On top of a welding clamp, spatter would fall past the arm's neck onto its pivot. A fixed deck has to close that opening. x is from the clamp's middle, heights from its foot.

- It rests on two sheet ledges at height 335.7, with M6 nuts at x = 91.5, y = ±64.
- A top plate ends at x = 71.
- The arm's neck is 50 mm thick. At this height it begins at x = 135 when shut and moves outward to open.
- A hood swings with the arm. When shut, its lip hangs at x = 174, down to height 351; its side walls stand outside y = ±87.
- A small shield, 100 mm wide, is tacked on top over the pivot.
- Two per clamp, so 600 a year.

A flat sheet with a slot for the neck does most of the work. I cut it by laser from 1.2 mm DC01, bend it and powder coat it.

The slot is 53 mm wide, 1.5 mm clear of the neck on each side. It starts at x = 130, 5 mm inside the neck's closed position, and runs out to the end, since the neck moves that way.

Spatter that lands on the deck could roll outward under the hood. The outer edge is therefore turned up on both sides of the slot, to a height of 349 mm at x = 173. That is 1 mm inside the hood's lip and 2 mm below it, so little can get through and the two don't touch.

The inner edge is at x = 71.5, half a millimetre from the top plate. Two 6.6 mm holes take the M6 bolts, and the deck between them gives the shield a flat seat.

The part in OpenSCAD (millimetres):

```openscad
// Top cover.

$fn = 96;

clear_6 = 6.6;  // ISO 273 clearance hole
inner_y = 71;
plate_t = 14;
plate_h = 334;
outer_y = inner_y + plate_t;
sheet = 1.21;
bend_r = 1;
bend_o = bend_r + sheet;
cover_in = 79.5;
cover_r = 2;
ledge_z = plate_h + 0.5 + sheet;
top_bolt = [91.5, 64];
deck_in = inner_y + 0.5;
deck_corner = 70;
deck_notch = 130;
upstand_x = 173;
upstand_z = 349;
neck_gap = 26.5;
tangent = upstand_x - bend_o;
eps = 0.01;

function arc(centre, r, from, to, steps = 24) =
    [for (i = [0:steps]) let (a = from + (to - from) * i / steps)
        centre + r * [cos(a), sin(a)]];

// The bent sheet seen from the side: x across, z up.
module section() {
    bend = [tangent, ledge_z + bend_o];
    polygon(concat(
        [[deck_in - eps, ledge_z]],
        arc(bend, bend_o, -90, 0),
        [[upstand_x, upstand_z], [upstand_x - sheet, upstand_z]],
        arc(bend, bend_r, 0, -90),
        [[deck_in - eps, ledge_z + sheet]]
    ));
}

// The cover seen from above, with the neck's notch and the bolt holes.
module outline() {
    end_x = upstand_x + 1;
    difference() {
        // rounds the notch's inner corners
        offset(r = -cover_r) offset(delta = cover_r)
            polygon([
                [deck_in, -deck_corner], [cover_in, -outer_y],
                [end_x, -outer_y], [end_x, -neck_gap],
                [deck_notch, -neck_gap], [deck_notch, neck_gap],
                [end_x, neck_gap], [end_x, outer_y],
                [cover_in, outer_y], [deck_in, deck_corner]
            ]);
        for (s = [-1, 1])
            translate([top_bolt[0], s * top_bolt[1]])
                circle(d = clear_6);
    }
}

intersection() {
    rotate([90, 0, 0])
        linear_extrude(2 * outer_y + 2, center = true)
            section();
    translate([0, 0, ledge_z - 1])
        linear_extrude(upstand_z - ledge_z + 2)
            outline();
}
```
